This base member carries one side of a gear case on a skid, and 150 are needed a year. Measure along the base from the output axis and sideways from the case's middle plane. The case's two M20 foot bolts stand at -68 and 127 mm, 92 mm out; the skid's M20 anchors stand at the same stations, 100 mm out. Washers are 37 mm across, and nuts must be reached with a socket from the outer side. The feet must sit at least 90 mm above the skid: a lever swings 27 mm below them, and the foot and anchor nuts need room for tools one above the other. One foot bolt can pull or push with 17 kN, and with 25 kN when the driven damper jams. Stiffeners 4.76 mm thick will be welded in 34 mm either side of each bolt. The unit's centre of mass lies near 178 mm, and the member must reach past it. It works outdoors.

Two levels of bolts, open to tools from outside, suit a channel with its web inboard and its flanges pointing out. I take 152.4 by 63.5 mm section, 6.35 mm thick, in S235, which welds easily. That isn't a stock rolled size, since 6 inch channel with such wide flanges has them rolled 9.5 mm thick. So it is bent from plate on a press brake, with an inner radius of 8 mm that keeps clear of the washers. It is sawn to 296 mm and drilled in a jig, with no tooling beyond that. The program leaves the bends' radii out, and the stiffeners' corners must be clipped to clear them.

The back of the web stands 56.5 mm from the middle plane. That puts the foot holes 29 mm from the web's inner face, so a 37 mm washer lies flat. The anchor holes are 20 mm from the flange's edge, which still holds the whole washer. All four holes are 22 mm.

The socket sets the channel's depth. A 30 mm socket, about 44 mm long, must pass over an anchor that stands 26 mm high, which takes 70 mm, and the foot bolt's end hangs 33 mm below the upper flange. A channel 101.6 mm deep would lift the feet enough, but leave only 56 mm under that bolt, 14 mm too little. At 152.4 mm the flanges are 139.7 mm apart, which leaves 107 mm: the socket passes, with 37 mm to spare for the ratchet's head. The foot nuts have the same room from below.

The deeper channel lifts the unit by 50.8 mm, which asks something of the neighbours. The rail on the other side must be as deep, and what is welded in between the flanges must be 139.7 mm high instead of 88.9 mm. The damper's link must meet the lever 50.8 mm higher, and the skid's designer must allow for a level pull on the lever, along the base, that tips the anchors with that much more arm.

The rail runs from -110 to 186 mm, 8 mm past the centre of mass. The flange alone would yield under 17 kN at that overhang, so it depends on the welded stiffeners. S235 rusts outdoors, so the rail is painted once they are in.

The part in OpenSCAD (millimetres):

```openscad
// Far rail. The web's back lies on z = 0, 56.5 mm from the case's middle plane, and Y is up from half the rail's height.
// X starts at the output axis but runs against the brief's stations: the holes at -68 and 127 mm lie at x = 68 and -127.

$fn = 96;
eps = 0.01;

// 6 x 2 1/2 inch channel: its web leaves room for a washer and a socket at the foot and anchor nuts
RAIL_H = 152.4;
RAIL_W = 63.5;
RAIL_T = 6.35;
RAIL_X = [-110, 186];
RAIL_TOE = 120;
RAIL_BACK = RAIL_TOE - RAIL_W;
FOOT_X = [-68, 127];
FOOT_Y = 92;
ANCHOR_Y = 100;
FOOT_HOLE = 22;

function size(span) = span[1] - span[0];

module channel_profile() {
    difference() {
        translate([-RAIL_H / 2, 0])
            square([RAIL_H, RAIL_W]);
        translate([-RAIL_H / 2 + RAIL_T, RAIL_T])
            square([RAIL_H - 2 * RAIL_T, RAIL_W]);
    }
}

module flange_hole() {
    translate([0, 0, -eps])
        cylinder(d = FOOT_HOLE, h = RAIL_T + 2 * eps);
}

// The rail of the opposite hand, which is mirrored below. Its back lies on z = 0, with Y up and X along the brief's stations.
module rail() {
    difference() {
        translate([RAIL_X[0], 0, 0])
            rotate([90, 0, 90])
                linear_extrude(height = size(RAIL_X))
                    channel_profile();
        for (x = FOOT_X) {
            translate([x, RAIL_H / 2, FOOT_Y - RAIL_BACK])
                rotate([90, 0, 0])
                    flange_hole();
            translate([x, -RAIL_H / 2, ANCHOR_Y - RAIL_BACK])
                rotate([-90, 0, 0])
                    flange_hole();
        }
    }
}

mirror([1, 0, 0])
    rail();
```
